- Upper tie of a triangular bracket that carries a robot's console on its frame.
- Datum: the frame strap's front face, the robot's middle plane, and the floor.
- Strap: M4 threads 14 mm either side, 1,022 mm high.
- Console: its back leans 9 degrees to the rear; M4 threads 56 mm either side, 93.5 mm ahead of the datum and 998 mm high. The lower bracket's flange goes on the same screws, behind this part.
- A screen bracket occupies the strap on both sides and leaves a notch 50 mm wide.
- Load: weight and presses of 60 N down on the console, which pull this part with about 70 N.
- Indoors; 120 a year.

The pull runs from a leaning face to an upright one, so a strip with two bends does the job. It is 2 mm aluminium 5052, which bends at a 2 mm radius without cracking and stays bare indoors.

The strip is 140 mm wide at the console, to take screws 112 mm apart. At the strap only a 50 mm notch is free, so the last 12 mm of its run and its upright end narrow to a tongue of 46 mm, with 2 mm of play on each side.

The console flange hangs down from its bend and lies flat on the 9 degree face. The tongue turns up, with its screws 18 mm above the bend. There the pull bends it, and the two holes leave 37 mm of its width: 70 N × 18 mm on 37 x 2 mm gives 51 MPa, about a quarter of the alloy's yield. The 4.5 mm holes let the console settle before the screws are tightened.

CAD program (CadQuery, mm):

```python
"""Console stay. Its tongue lies in a notch of the screen bracket.
The robot faces -y; the strap's front face is at y = -74, and the floor at z = 0."""

import math
import cadquery as cq

CHEST_LEAN = 9
CHEST_FOOT = (-191, 850)  # y, z of the point on the frame's back that heights on the chest count from
M4 = 4.5
TUBE = 20
POST_Y = 60
STRAP, STRAP_HOLES = (170, 20, 4), (14, 50)
FRONT_STRAPS = {"low": 225, "converter": 595, "console": 905, "screen low": 1022, "screen top": 1228}
STRAP_FACE = POST_Y + TUBE / 2 + STRAP[2]
SHEET, BEND_R = 2, 2
FACE = -STRAP_FACE - SHEET / 2  # middle of a flange on the front straps
CONSOLE_BRACKET_W, CONSOLE_TONGUE, CONSOLE_FLANGE, CONSOLE_SCREW = 140, 46, (16, 9), (56, 150)  # a flange's root and tip, from its screws


def sin(degrees):
    return math.sin(math.radians(degrees))


def cos(degrees):
    return math.cos(math.radians(degrees))


def chest_plane():
    """The back of the chest frame: x across, y up the chest."""
    return cq.Plane((0, *CHEST_FOOT), (1, 0, 0), (0, -cos(CHEST_LEAN), sin(CHEST_LEAN)))


def legs(line):
    return [(cq.Vector(*b) - cq.Vector(*a)).normalized() for a, b in zip(line, line[1:])]


def beside(line, left):
    """The corners of a line that runs beside this one."""
    lefts = [cq.Vector(-w.y, w.x) for w in legs(line)]
    corners = [cq.Vector(*corner) + (a + b) * (left / (1 + a.dot(b))) for corner, a, b in zip(line, lefts[:1] + lefts, lefts + lefts[-1:])]
    return [(corner.x, corner.y) for corner in corners]


def bent(line, width, thickness=SHEET, radius=BEND_R):
    """A bent strip across x, from the corners of its middle line."""
    turns = [a.cross(b).z for a, b in zip(legs(line), legs(line)[1:])]
    sides = {side: beside(line, side * thickness / 2) for side in (1, -1)}
    strip = cq.Workplane("YZ").polyline(sides[1] + sides[-1][::-1]).close().extrude(width / 2, both=True)
    for side, corners in sides.items():
        for corner, turn in zip(corners[1:-1], turns):
            bend = cq.selectors.NearestToPointSelector((0, *corner))
            strip = strip.edges(bend).fillet(radius + thickness * (side * turn < 0))
    return strip


CHEST_MOUNTS = [(way * CONSOLE_SCREW[0], CONSOLE_SCREW[1]) for way in (1, -1)]
CONSOLE_FEET = [(way * STRAP_HOLES[0], FRONT_STRAPS["screen low"]) for way in (1, -1)]


def side_view(height):
    """y, z of a point in the middle of the chest flange."""
    point = chest_plane().toWorldCoords((0, height, -SHEET / 2))
    return point.y, point.z


def console_stay_line():
    root, tip = (side_view(CONSOLE_SCREW[1] + way * reach) for way, reach in zip((1, -1), CONSOLE_FLANGE))
    return [tip, root, (FACE, FRONT_STRAPS["screen low"] - 18), (FACE, FRONT_STRAPS["screen low"] + 10)]


foot_holes = cq.Workplane("XZ", origin=(0, FACE, 0)).pushPoints(CONSOLE_FEET).circle(M4 / 2).extrude(5, both=True)
chest_holes = cq.Workplane(chest_plane()).pushPoints(CHEST_MOUNTS).circle(M4 / 2).extrude(5, both=True)
beside_tongue = (
    cq.Workplane("XY", origin=(0, FACE, FRONT_STRAPS["screen low"]))
    .rarray(CONSOLE_TONGUE + CONSOLE_BRACKET_W, 1, 2, 1)
    .box(CONSOLE_BRACKET_W, 24, 60)
)

result = bent(console_stay_line(), CONSOLE_BRACKET_W).cut(foot_holes).cut(chest_holes).cut(beside_tongue)
```
